The torch cable, 20 mm thick with a 22 mm metal end, runs through the hollow steel flange of a robot's wrist. It moves in there with every bend, and it mustn't chafe on the steel edges.

Distances are along the flange's axis from the wrist's centre. The bore is 45 mm from x = 49 to 119, where it opens onto a flat floor. That floor has six M4 cap heads on a 53 mm circle at 0°, 60° and so on, and two free M3 threads on the same circle at 90° and 270°. The torch's mouth, 72 across, closes over it from x = 119.5, with a ring inside from 126.5.

Leave the cable as much room as you can. It gets warm, not hot. 400 a year; it should be easy to replace from the front.

Chafing calls for a slippery lining, so this is a sleeve turned from acetal rod, which slides on cable jackets without grease.

The tube is 44.5 outside, which slides freely into 45, and 40.5 inside. A 2 mm wall costs the cable little room, and the 22 mm end passes freely. It reaches back to x = 47, 2 mm past the steel's rear edge, where the cable bends hardest. Both mouths are chamfered by 0.8.

A rim 64 across and 2 thick lies on the front floor and stops the bush from creeping. Two 3.4 mm holes take M3 screws into the free threads. Six 8 mm holes let the rim pass over the M4 heads. Once the torch and its cable are off, undo two screws, and the bush comes out forward.

CAD program (CadQuery, mm):

```python
"""Wrist bush. Lines the flange's bore against chafing; its rim is screwed to the floor in front. z is the brief's x, from the wrist's centre."""

import cadquery as cq

HOLLOW, LINED = 45, 40.5  # bore of the flange, and of this bush
CLEAR = {3: 3.4, 4: 4.5, 5: 5.5, 6: 6.6, 8: 9, 10: 11, 16: 18}
SINK = {3: 6.5, 4: 8, 5: 9.5, 6: 11, 8: 14.5, 10: 17.5}
CASE_REAR = 50
TOOL_PCD = 53
COLLAR_FLOOR = 119

BUSH_RIM = 32
BUSH_END = COLLAR_FLOOR + 2
WRIST_BUSH = [
    (LINED / 2, CASE_REAR - 3),
    (HOLLOW / 2 - 0.25, CASE_REAR - 3),
    (HOLLOW / 2 - 0.25, COLLAR_FLOOR),
    (BUSH_RIM, COLLAR_FLOOR),
    (BUSH_RIM, BUSH_END),
    (LINED / 2, BUSH_END),
]

bush = (
    cq.Workplane("XZ")
    .polyline(WRIST_BUSH)
    .close()
    .revolve(360, (0, 0), (0, 1))
    .edges(cq.selectors.RadiusNthSelector(0))
    .chamfer(0.8)
    .faces("<Z")
    .edges(cq.selectors.RadiusNthSelector(-1))
    .chamfer(0.3)
)

bush = (
    bush.faces(">Z")
    .workplane(origin=(0, 0, BUSH_END))
    .polarArray(TOOL_PCD / 2, 0, 360, 6)
    .hole(SINK[4], BUSH_END - COLLAR_FLOOR)
    .faces(">Z")
    .workplane(origin=(0, 0, BUSH_END))
    .polarArray(TOOL_PCD / 2, 90, 360, 2)
    .hole(CLEAR[3], BUSH_END - COLLAR_FLOOR)
)

result = bush
```
